A carriage runs along the back of a gantry beam and has to be caught at each end of its travel. Please design the stop.

Datum: the beam's flat back is y = 0, the face that carries the buffer is x = 0, and the carriage comes from -x. The buffer is rubber, 20 mm across and 15 long, on an M6 stud, with its axis at y = 108. The stop also works the limit switch. This is a 12 mm inductive switch on the carriage, whose face travels at y = 64.5; it needs steel 2.5 mm away from the moment its axis reaches x = -43. A rack 25 mm high lies under that path, up to x = -4.6.

Buffer and switch run on one line, 12 mm from where the beam's flat ends. The beam's wall is 6 mm steel. A carriage caught under full drive pushes with about 2,000 N. We need 48 a year, for a dusty hall.

One piece can do both jobs if its outline holds both: an upright for the buffer and a nose for the switch. I cut that outline by laser from 20 mm S235 plate, which fits the 24 mm available on the flat. Only the screw holes and the M6 stud hole are then drilled in a jig.

The nose is 43 long. Its outer face lies at y = 62, 2.5 from the switch, and its underside at 48 clears the rack by 23. At 20 wide it covers the 12 mm switch face. The outer corner of its tip is cut square: the rounding of 3 that the other corners have would leave the outer face flat only from x = -40, and the switch would get its steel 3 mm late.

The foot runs 80 mm away from the carriage and takes three M6 screws, at 38, 53 and 68. With 2,000 N at 108, tipping about the foot's far end, the nearest screw pulls about 3.4 kN. The foot is weakest at its first screw hole, and is 24 thick for that reason. At 19 it would bear 2,000 × 98.5 / 806 = 244 N/mm² there, past the yield of 225 that S235 has in 20 mm plate, and a hit under full drive might bend it slightly. At 24 it bears 2,000 × 96 / 1,286 = 149 N/mm², which holds. The screws are M6 x 30, which leaves 6 for the thread in the beam's wall. The stop is painted.

The part in OpenSCAD (millimetres):

```openscad
// End stop. The beam's back lies at y = 0, and the carriage comes from -x.

$fn = 96;
eps = 0.01;

Y_REACH = 1510;
OVERRUN = 10;
STOP_W = 20;
STOP_T = 15;
STOP_FOOT = 24;  // strong enough at its first screw hole; takes screws M6 x 30
STOP_RIB = 28;
Y_BUFFER = [20, 15, 6, 108];  // diameter, length, stud, height
Y_STOP_L = 80;
Y_STOP_SCREWS = [38, 53, 68];
Y_CAM = [48, 62];
SHELF = [126, 300];
STRIKER = [SHELF[0], 20, 60];
Y_SWITCH_X = 45;
CLEAR = 6.6;  // M6

Y_STOP = Y_REACH + STRIKER[0] / 2 + Y_BUFFER[1];  // faces of the stops from the beam's middle
Y_CAM_L = Y_STOP - Y_REACH - Y_SWITCH_X + OVERRUN;

d = Y_BUFFER[0];
stud = Y_BUFFER[2];
y = Y_BUFFER[3];
low = y - d / 2 - 4;
top = y + d / 2 + 2;
near = Y_CAM[0];
far = Y_CAM[1];

function unit(v) = v / norm(v);

// The points of an arc of radius r that rounds corner b between a and c.
function rounded(a, b, c, r) =
    r == 0 ? [b] :
    let (
        u = unit(a - b),
        v = unit(c - b),
        half = acos(u * v) / 2,
        centre = b + unit(u + v) * r / sin(half),
        start = b + u * r / tan(half) - centre,
        from = atan2(start[1], start[0]),
        sweep = -sign(cross(u, v)) * (180 - 2 * half),
        steps = ceil($fn * abs(sweep) / 360)
    )
    [for (i = [0:steps]) let (t = from + sweep * i / steps) centre + r * [cos(t), sin(t)]];

// A polygon drawn out to h, with one radius for each corner.
module prism(corners, h, r) {
    n = len(corners);
    linear_extrude(height = h)
        polygon([
            for (i = [0:n - 1])
                each rounded(corners[(i + n - 1) % n], corners[i], corners[(i + 1) % n], r[i])
        ]);
}

difference() {
    prism(
        [
            [0, 0], [Y_STOP_L, 0], [Y_STOP_L, STOP_FOOT], [STOP_RIB, STOP_FOOT],
            [STOP_T, low], [STOP_T, top], [0, top],
            [0, far], [-Y_CAM_L, far], [-Y_CAM_L, near], [0, near]
        ],
        STOP_W,
        r = [3, 3, 3, 3, 3, 3, 3, 3, 0, 3, 3]  // the nose's outer tip is square, for the switch
    );

    // screws into the beam
    for (x = Y_STOP_SCREWS)
        translate([x, -eps, STOP_W / 2])
            rotate([-90, 0, 0])
                cylinder(d = CLEAR, h = STOP_FOOT + 2 * eps);

    // the buffer's stud
    translate([-eps, y, STOP_W / 2])
        rotate([0, 90, 0])
            cylinder(d = stud, h = STOP_T + 2 * eps);
}
```
